This pulley turns the spline nut that rolls a robot's tool shaft. The axis is vertical. Datum: the nut's top face, z up.
- Nut: head 47 mm across, six M4 threads 10 mm deep on a 36 mm circle. A 25 mm shaft slides through the middle.
- Belt: HTD 5M, 15 mm wide, 475 mm long, running at z = 7 to 22. It comes from a 16-tooth pinion 132 mm away, which has a flange on both sides of the belt; the reduction is 4:1.
- Above, on the same axis, another pulley 61 mm across turns independently. Its underside is at z = 22.5.
- Free radius inside the arm: 58 mm.
- Peak torque 27 N m, a belt pull of 530 N, in both directions.
- Run true to the nut.
- Yearly need: 500.

4:1 from 16 teeth means 64 teeth, 100.7 mm over the tips. I turn the blank from 6061-T6 and mill the teeth to the HTD 5M groove.

A recess 47 mm wide and 1.5 mm deep fits over the nut's head and centres the pulley. Six screws on the 36 mm circle then carry 27 N m as 27,000 / 18 / 6 = 250 N each, by friction.

A hub 56 mm across lifts the teeth to the belt's level. The top has a recess 84 mm wide and 11.5 mm deep. The screw heads lie in it, and the pulley above, 61 mm across, keeps clear of them although the toothed rim ends level with its underside. The web under the heads is 11 mm thick, so M4 x 20 screws enter the nut by 9 mm.

Only the lower side has a flange, 2.4 mm over the tips, because a belt on a vertical axis tends to sink. The pinion's upper flange keeps it from climbing. The 27 mm bore clears the shaft by 1 mm all round.

The model, in build123d:

```python
"""Spline pulley. z = 0 is the flange's upper face, where the teeth begin: 6.5 mm above the nut's top face."""

import math
from collections import namedtuple
from build123d import *

def circle_of(count, d, first=0.0):
    """Places spread evenly on a pitch circle."""
    turns = [math.radians(first + 360 * k / count) for k in range(count)]
    return [(d / 2 * math.cos(t), d / 2 * math.sin(t)) for t in turns]


CLEAR = {3: 3.4, 4: 4.5, 5: 5.5, 6: 6.6, 8: 9.0, 10: 11.0}
CAP = "ISO4762"
Bolts = namedtuple("Bolts", "kind m length points sink thread", defaults=(0, 0))  # sink: depth of the counterbore; thread: depth of the tapped hole
LEAD_IN = 0.5
NUT_D = 47
SPLINE_BOLTS = NUT_BOLTS = Bolts(CAP, 4, 20, circle_of(6, 36), 0, 10)
Pulley = namedtuple("Pulley", "teeth width bore hub_d hub_h", defaults=(0, 0))
BELT_PITCH = 5
PITCH_LINE = 0.57
GAP_DEPTH, GAP_R, GAP_FLARE, TIP_R = 2.16, 1.56, 7, 0.48  # the HTD 5M groove: a round bottom, flared flanks and rounded tips
RIM_T, RIM_H, NUT_PILOT, SHAFT_ROOM = 1.5, 2.4, 1.5, 27
SPLINE_PULLEY = Pulley(64, 16, SHAFT_ROOM, 56, 6.5)
SPLINE_RECESS = (84, 11.5)


def tip_radius(pulley):
    return pulley.teeth * BELT_PITCH / math.tau - PITCH_LINE


FACING = {"+Z": Rot(0, 0, 0), "-Z": Rot(180, 0, 0), "+X": Rot(0, 90, 0), "-X": Rot(0, -90, 0), "+Y": Rot(-90, 0, 0), "-Y": Rot(90, 0, 0)}
DOWN = (Align.CENTER, Align.CENTER, Align.MAX)


def seats(points, level, facing="+Z"):
    """Places on a face at that level, each with its z pointing out of the face."""
    lift = {"Z": lambda u, v: (u, v, level), "X": lambda u, v: (level, u, v), "Y": lambda u, v: (u, level, v)}[facing[1]]
    return [Pos(*lift(u, v)) * FACING[facing] for u, v in points]


def drilled(places, d, depth):
    with Locations(*places):
        Cylinder(d / 2, depth, align=DOWN, mode=Mode.SUBTRACT)


def chamfered(corners):
    """A turning profile of (radius, z) corners; a third number breaks that corner."""
    points = []
    for before, (r, z, *size), after in zip(corners[-1:] + corners[:-1], corners, corners[1:] + corners[:1]):
        ways = [(Vector(*other[:2]) - Vector(r, z)).normalized() for other in (before, after)]
        points += [(r + size[0] * way.X, z + size[0] * way.Y) for way in ways] if size else [(r, z)]
    return points


def turned(corners):
    """Revolves a turning profile about z."""
    with BuildSketch(Plane.XZ) as half:
        Polygon(*chamfered(corners), align=None)
    revolve(half.sketch, Axis.Z)


def pulley_profile(pulley, top=None, bottom=None):
    """A pulley's blank; top and bottom are recesses (diameter, depth) in its two ends."""
    tip, bore, foot = tip_radius(pulley), pulley.bore / 2, -RIM_T - pulley.hub_h
    hub = [(pulley.hub_d / 2, foot, LEAD_IN), (pulley.hub_d / 2, -RIM_T)] if pulley.hub_h else []
    lower = [(bore, foot + bottom[1]), (bottom[0] / 2, foot + bottom[1]), (bottom[0] / 2, foot, LEAD_IN)] if bottom else [(bore, foot, LEAD_IN)]
    upper = [(top[0] / 2, pulley.width, LEAD_IN), (top[0] / 2, pulley.width - top[1]), (bore, pulley.width - top[1])] if top else [(bore, pulley.width, LEAD_IN)]
    return lower + hub + [(tip + RIM_H, -RIM_T, 0.3), (tip + RIM_H, 0, 0.3), (tip, 0), (tip, pulley.width, 0.3)] + upper


def gap_centres(pulley):
    """For a gap that opens along x: the centres of its bottom and of the tip on its +y side, and the normal of the flank between them."""
    tip, along, normal = tip_radius(pulley), Vector(1, 0).rotate(Axis.Z, GAP_FLARE), Vector(0, 1).rotate(Axis.Z, GAP_FLARE)
    bottom = Vector(tip - GAP_DEPTH + GAP_R, 0)
    aside = bottom.dot(normal) + GAP_R + TIP_R
    return bottom, normal * aside + along * math.sqrt((tip - TIP_R) ** 2 - aside**2), normal


def tooth_gaps(pulley, z=0.0):
    bottom, tip, normal = gap_centres(pulley)
    root, flank, land = bottom + normal * GAP_R, tip - normal * TIP_R, tip + tip.normalized() * TIP_R
    with BuildSketch() as gap:
        with BuildLine():
            RadiusArc(bottom - (GAP_R, 0), root, GAP_R)
            Line(root, flank)
            RadiusArc(flank, land, -TIP_R)
            Polyline(land, land + (RIM_H, 0), (land.X + RIM_H, 0))
            mirror(about=Plane.XZ)
        make_face()
    with BuildSketch(Plane.XY.offset(z)) as gaps:
        with PolarLocations(0, pulley.teeth):
            add(gap.sketch)
    extrude(gaps.sketch, pulley.width, dir=(0, 0, 1), mode=Mode.SUBTRACT)


def toothed(pulley, top=None, bottom=None):
    turned(pulley_profile(pulley, top, bottom))
    tooth_gaps(pulley)


NUT_SEAT = (NUT_D, NUT_PILOT)

with BuildPart() as wheel:
    toothed(SPLINE_PULLEY, SPLINE_RECESS, NUT_SEAT)
    drilled(seats(SPLINE_BOLTS.points, SPLINE_PULLEY.width), CLEAR[SPLINE_BOLTS.m], SPLINE_PULLEY.width + RIM_T + SPLINE_PULLEY.hub_h)

result = wheel.part
```
